We need 3,000 diaphragm bodies a year for a pump that handles solvent and HCl vapour: each flexes 4 mm either way at 1400 rpm under up to 1 bar, near 60 °C, and should last 5,000 hours. On its gas side it carries a bonded 0.25 mm PTFE foil and, beneath that, a 0.2 mm polyamide cloth with a 14 mm hole. The rim lies in a 92.2 mm recess and is clamped outside 79 mm in a gap of 1.7 mm; the middle is held within 51 mm between two discs 2 mm apart, one with a ridge that narrows the gap to 1.7 mm, and an 8 mm square neck passes through the centre; the 79 and 51 mm edges are measured before rounding to a 16 mm radius.

Flexing life decides this part: 5,000 hours at 1400 rpm is 420 million strokes. It is moulded flat, so it rests at mid stroke and bends equally both ways. Between the clamping edges before rounding, the free ring is 14 mm wide and stretches to √(14² + 4²) = 14.56 mm, or 4%. Bending adds more. The cloth is far stiffer than the rubber, so the diaphragm bends about the cloth's middle, 0.35 mm below the gas face and 1.65 mm from the rubber's back. Where the gas face rolls on a 16 mm edge, the back stretches by a further 1.65/16.35 = 10%. Life at about 14% in all is still to be tested.

The body is FKM, press-moulded onto the foil and cloth so that all three bond as it cures. The foil keeps the gas off, and FKM stands the heat and most vapours that may seep through.

With its layers the diaphragm is 2 mm thick, of which 1.55 mm is rubber behind the cloth. Both 1.7 mm gaps squeeze it by 15%. The 92 mm rim has a 1.2 mm bevel on its back, which gives part of the displaced rubber somewhere to go. Around the 8 mm square hole the rubber fills the cloth's larger hole and covers its cut edge.

CAD program (CadQuery, mm):

```python
"""Diaphragm."""

import cadquery as cq

DIAPHRAGM_D = 92
DIAPHRAGM_T = 2
RIM_BEVEL = 1.2
FOIL_T, PLY_T, PLY_HOLE = 0.25, 0.2, 14
FOIL_Z = DIAPHRAGM_T / 2 - FOIL_T
SQUARE = 8


def diaphragm_flat(z=0):
    return cq.Workplane("XY", origin=(0, 0, z)).circle(DIAPHRAGM_D / 2).rect(SQUARE, SQUARE)


def make_diaphragm_foil():  # faces the gas; etched on its back, where the rubber bonds as it cures
    return diaphragm_flat(FOIL_Z).extrude(FOIL_T)


def make_diaphragm_ply():  # polyamide cloth: it bears the pressure, and lies next to the foil, which so is strained least
    return (
        cq.Workplane("XY", origin=(0, 0, FOIL_Z))
        .circle(DIAPHRAGM_D / 2)
        .circle(PLY_HOLE / 2)
        .extrude(-PLY_T)
    )


diaphragm = (
    diaphragm_flat()
    .extrude(DIAPHRAGM_T / 2, both=True)
    .faces("<Z")
    .edges("%CIRCLE")
    .chamfer(RIM_BEVEL)  # room in the pilot for the pinched rubber
    .cut(make_diaphragm_foil())
    .cut(make_diaphragm_ply())
)

result = diaphragm
```
